Each rear tripod arm on our water toy is split down its upright middle plane. Design the half that takes the screws' threads; we need 200,000 a year.

From the pivot, x outward and y up: the hub's fork is 16.8 mm wide with a 9.5 mm pin, and has a flat wall at x = −20.5 that stops the raised arm. The arm folds down 96 degrees, where two ribs in the fork stop its underside. They are 3 mm wide and 4.8 apart, and reach from the wall to x = −14.2 and from the pin's level to 13.4 mm below it. The leg plugs in at (120, −23), sloping down 28 degrees. Its tang is 20 mm deep, 21 wide and 30 long, with a key on top 1.8 high and 3 wide that ends 26 mm in. A 6.6 mm slot splits it from 8.7 mm in. Two sprung clips, 10.2 mm over both, run on to 51 mm, with 1.4 mm barbs that catch 44 mm in. A firm pull frees it. The other half takes the heads of two 2.9 × 9.5 mm tapping screws, at (23, 0) and 12 mm into the leg's socket, seated 3 and 14 mm from the seam.

The worst load while spraying is 6 N up at the foot, 270 mm from the pivot. It stays outdoors.

A load of 6 N at 270 mm is 1.6 N·m at the pivot. The arm's heel carries it on the hub's wall between 5 and 13 mm above the pin, about 180 N for both halves together.

This half is moulded in ASA for the sun, open at the seam, with 1.8 mm walls. Two hollow rails, 14 mm apart, take the bending from the tongue to the knee. The tongue fills its side of the fork to 0.05 mm, and a bush carries the pin.

In the knee the tang bears on thick lips at the mouth and on a rib and post 27 mm in. That spacing keeps the leg's leverage to some 35 N. A notch for the key stops a leg going in upside down, and a second rib gives the clips their catch.

Two 6 mm bosses with 2.4 mm pilots take the screws. They stand 1 and 12 mm over the seam, the longer one through the tang's slot, so they also locate the other half.

CAD program (CadQuery, mm):

```python
"""Rear arm boss half."""

from math import radians, tan
import cadquery as cq

WALL, RIB = 1.8, 1.4
DRAFT, CORE_DRAFT = 1, 0.6
PLAY = 0.1  # a side, between mouldings that slip together
PILOT_D = 2.4
BOSS_D, POST_D = 6, 9  # the boss takes the thread
BOSS_LAP, PILOT_DEPTH = 1, 19  # from the level where boss and post meet: the seam, unless told
LUG_R = 13
LUG_IN = 8.4
LUG_ROOT = 20.5
PIVOT_D = 9.6
TONGUE_HALF = LUG_IN - 0.05
REAR_HEEL = (13, 5)  # top and bottom of the face with which a raised arm bears on the hub
RAIL_START, RAIL_END, RAIL_IN, RAIL_OUT, RAIL_HALF = 15, 70, 7, 15, 10
WEB_END, WEB_HALF, WEB_SCREW = 32, 5.5, (23, 0)
KNEE = ((62, 18, 5), (62, -19, 8), (113.7, -35, 4), (128, -8, 4), (74, 18, 8))
KNEE_HALF, KNEE_BARRELS, KNEE_BARREL_D, KNEE_BARREL_HALF = 18, ((90.5, 5), (109, -3)), 19, 22
MOUTH, SOCKET_SLOPE = (120, -23), 28
TANG_HALF, TANG_LENGTH, TANG_BEARING, TANG_SLOT = 10, 30, 27, 6.6
TANG_KEY_H, TANG_KEY_HALF = 1.8, 1.5  # on top only, so a leg won't go in upside down
CLIP_CATCH = 44
CLIP_PLAY = 0.75
MOUTH_LIP = 6
KNEE_SCREW, KNEE_SCREW_LEVEL, KNEE_RIM_W, KNEE_RIM_H = 12, 11, 5.5, 0.7
LEG_HALF = 10.5

SOCKET = cq.Location(cq.Vector(*MOUTH, 0), cq.Vector(0, 0, 1), -SOCKET_SLOPE)


def outline(*corners):
    """A wire through corners (x, y), counterclockwise; a third number rounds that corner."""
    points = [cq.Vector(corner[0], corner[1], 0) for corner in corners]
    face = cq.Face.makeFromWires(cq.Wire.makePolygon(points, close=True))
    for point, corner in zip(points, corners):
        if len(corner) > 2:
            nearest = min(face.Vertices(), key=lambda v: (v.Center() - point).Length)
            face = face.fillet2D(corner[2], [nearest])
    return face.outerWire()


def oblong(x0, x1, y0, y1):
    return outline((x0, y0), (x1, y0), (x1, y1), (x0, y1))


def disc(d, x=0, y=0):
    return cq.Wire.makeCircle(d / 2, cq.Vector(x, y, 0), cq.Vector(0, 0, 1))


def inset(wire, by):
    return wire.offset2D(-by, "intersection")[0] if by else wire


def in_socket(x, y=0):
    """Where a point of the leg socket lies in the arm."""
    return (SOCKET * cq.Location(cq.Vector(x, y, 0))).toTuple()[0][:2]


def drafted(wire, z0, z1, draft=DRAFT, edge=0):
    """A prism that has the wire's size at z0 and narrows toward z1, where edge rounds it."""
    length = abs(z1 - z0)
    if draft < 0:  # drawn from its wide end
        return drafted(inset(wire, -length * tan(radians(-draft))), z1, z0, -draft)
    solid = cq.Workplane("XY").add(wire).toPending().extrude(length, taper=draft)
    if edge > 0.2:
        solid = solid.faces(">Z").edges().fillet(edge)
    if z1 < z0:
        solid = solid.mirror("XY")
    return solid.translate((0, 0, z0))


def stack(layers, wall=0):
    """The body of a half shell from layers (wire, height, edge radius), or the room inside its wall."""
    solids = [drafted(inset(wire, wall), 0, height - wall, DRAFT, edge - wall) for wire, height, edge in layers]
    body = solids[0]
    for solid in solids[1:]:
        body = body.union(solid)
    return body


def slotted_head(x, y, z, d, angle=50):
    """The groove of a moulded mock screw head in the face at z."""
    plane = cq.Workplane("XY", origin=(x, y, z)).transformed(rotate=(0, 0, angle))
    ring = plane.circle(d / 2).circle(d / 2 - 1.1).extrude(-0.8)
    slot = cq.Workplane(plane.plane).rect(d - 1, 1.4).extrude(-0.8)
    return ring.union(slot)


def screw_boss(body, place, top, depth, level=0):
    """The side that takes the thread; the boss reaches over the seam into its post."""
    tip = -level - BOSS_LAP
    return (
        body.union(drafted(disc(BOSS_D, *place), 0, tip, CORE_DRAFT))
        .union(drafted(disc(BOSS_D, *place), 0, top, -CORE_DRAFT))
        .cut(drafted(disc(PILOT_D, *place), tip, min(depth, PILOT_DEPTH - level), CORE_DRAFT))
    )


tongue = outline(
    (RAIL_START + 5, LUG_R),
    *[(-LUG_ROOT, y) for y in REAR_HEEL],
    (-5, -6),
    (RAIL_START + 5, -LUG_R + 1),
)
layers = [
    (tongue, TONGUE_HALF, 0),
    (disc(2 * LUG_R - 0.2), TONGUE_HALF, 0),
    (oblong(RAIL_START, WEB_END, -RAIL_OUT + 2, RAIL_OUT - 2), WEB_HALF, 0),
    (oblong(RAIL_START, RAIL_END, RAIL_IN, RAIL_OUT), RAIL_HALF, 2.5),
    (oblong(RAIL_START, RAIL_END, -RAIL_OUT, -RAIL_IN), RAIL_HALF, 2.5),
    (outline(*KNEE), KNEE_HALF, 3),
    *[(disc(KNEE_BARREL_D, *p), KNEE_BARREL_HALF, 1.5) for p in KNEE_BARRELS],
]
mid_wall = stack(layers, WALL / 2)

half = stack(layers).union(drafted(disc(POST_D + 0.6, *WEB_SCREW), WEB_HALF - 1, RAIL_HALF - 1))
rim = (
    drafted(inset(outline(*KNEE), -KNEE_RIM_H), 0, KNEE_HALF)
    .intersect(drafted(oblong(-KNEE_RIM_W, -1, -30, 30).moved(SOCKET), 0, KNEE_HALF))
    .faces(">Z").edges().fillet(1)
)
half = half.union(rim).cut(stack(layers, WALL))
for x, y in KNEE_BARRELS:
    half = half.cut(slotted_head(x, y, KNEE_BARREL_HALF, 12))

# Pivot bush
half = half.union(drafted(disc(PIVOT_D + 2 * WALL), 0, TONGUE_HALF - 1, -CORE_DRAFT))
half = half.cut(drafted(disc(PIVOT_D + 0.35), 0, TONGUE_HALF + 1, CORE_DRAFT))

# Leg socket: the tang bears on thick lips at the mouth, and on a cross rib and a post further in; its clips catch behind a second rib
clip_half = TANG_SLOT / 2 + WALL + CLIP_PLAY
ribs = [
    oblong(-MOUTH_LIP, -0.5, TANG_HALF - 2, 20),
    oblong(-MOUTH_LIP, -0.5, -20, 2 - TANG_HALF),
    oblong(-TANG_BEARING - WALL, -TANG_BEARING, -22, TANG_HALF + 4),
    oblong(0.4 - CLIP_CATCH, 0.4 + WALL - CLIP_CATCH, -clip_half - 6, clip_half + 6),
]
for rib in ribs:
    half = half.union(drafted(rib.moved(SOCKET), 0, KNEE_BARREL_HALF, -CORE_DRAFT).intersect(mid_wall))
pockets = [
    (oblong(-TANG_LENGTH - 1, 2, -TANG_HALF - 0.2, TANG_HALF + 0.2), LEG_HALF + 0.15),
    (oblong(-MOUTH_LIP - 1, 2, TANG_HALF - 1, TANG_HALF + TANG_KEY_H + 0.4), TANG_KEY_HALF + 0.3),
    (oblong(-CLIP_CATCH - 1, 4 - CLIP_CATCH, -clip_half, clip_half), LEG_HALF + 0.15),
]
for wire, floor in pockets:
    half = half.cut(drafted(wire.moved(SOCKET), 0, floor, CORE_DRAFT))
tang_post = in_socket(3 - TANG_BEARING)
half = half.union(drafted(disc(BOSS_D, *tang_post), 0, KNEE_HALF - 1, -CORE_DRAFT))
half = half.cut(drafted(disc(3.2, *tang_post), 0, LEG_HALF, CORE_DRAFT))

# The lower rail's root is filled where it meets the folding stop, and a box of ribs leads both rails into the knee
root = drafted(oblong(RAIL_START - 6, RAIL_START + 4, -RAIL_OUT, -RAIL_IN + 0.3), 0, RAIL_HALF, -CORE_DRAFT)
half = half.union(root.intersect(mid_wall))
knee_start = KNEE[0][0]
gusset = drafted(
    oblong(knee_start + 0.5, knee_start + 8.5, -RAIL_IN - WALL, RAIL_IN + WALL), 0, KNEE_HALF - 1, -CORE_DRAFT
).cut(drafted(oblong(knee_start, knee_start + 8.5 - RIB, -RAIL_IN, RAIL_IN), 0, KNEE_HALF - 1, CORE_DRAFT))
half = half.union(gusset.intersect(mid_wall))

half = screw_boss(half, WEB_SCREW, WEB_HALF, RAIL_HALF - 2.5)
half = half.cut(drafted(disc(4.6, *WEB_SCREW), RAIL_HALF - 1, RAIL_HALF - 2.6, 0))
half = screw_boss(half, in_socket(-KNEE_SCREW), KNEE_HALF - 1, KNEE_HALF - WALL, level=KNEE_SCREW_LEVEL)

result = half.mirror("XY")
```
